We need a plug-in joint between the upper and lower tubes of a bath bench's backrest, so that the back packs small. This piece is the male half and stays in the upper tube for good.

Both tubes have an 18.4 mm bore and meet end to end; that meeting plane is the datum. The upper tube is straight for 37 mm above it, the lower one for 64 mm below. Two 4.8 mm blind rivets come through the rear wall of the upper tube at 10 and 26 mm. Below the datum, a 6 mm spring button sits inside this piece and locks through a hole in the lower tube's rear wall at 42 mm.

Someone leaning back puts 31.5 Nm on the joint. The joint is pulled apart by hand and may be wet. 60,000 a year.

A length of stock tube, 18 x 2 mm, fits both bores with 0.4 mm of play and needs only sawing and drilling. Its hollow middle houses the button's spring.

The full 31.5 Nm crosses the meeting plane, where the section modulus is 363 mm³: 87 MPa. If all of it reached a rivet hole, it would be about 117. 6061-T6 yields at 240 MPa, so the 2 mm wall is enough.

It reaches 36 mm up, just within the straight part, which leaves 10 mm beyond the upper rivet. Downward it reaches 56 mm, 14 mm past the button and short of the bend. Over that depth, 0.4 mm of play lets the back rock by about 0.4°.

The two 4.9 mm rivet holes and the 6.3 mm button hole are all in the rear wall, so they are drilled from one side. It is then anodised.

CAD program (OpenSCAD, mm):

```openscad
// Post dowel.

$fn = 96;

DOWEL_D = 18;
DOWEL_WALL = 2;
RIVET_HOLE = 4.9;
BUTTON_HOLE = 6.3;
DOWEL_IN_POST = 2 * DOWEL_D;
DOWEL_IN_TUBE = 56;
DOWEL_BUTTON = 42;
POST_RIVETS = [10, 26];

// Holes in the wall that faces +Y.
module one_wall(rises, d) {
    for (rise = rises)
        translate([0, 0, rise])
            rotate([-90, 0, 0])
                cylinder(d = d, h = DOWEL_D);
}

module post_dowel() {
    difference() {
        translate([0, 0, -DOWEL_IN_TUBE])
            linear_extrude(DOWEL_IN_TUBE + DOWEL_IN_POST)
                difference() {
                    circle(d = DOWEL_D);
                    circle(r = DOWEL_D / 2 - DOWEL_WALL);
                }
        one_wall(POST_RIVETS, RIVET_HOLE);
        one_wall([-DOWEL_BUTTON], BUTTON_HOLE);
    }
}

post_dowel();
```
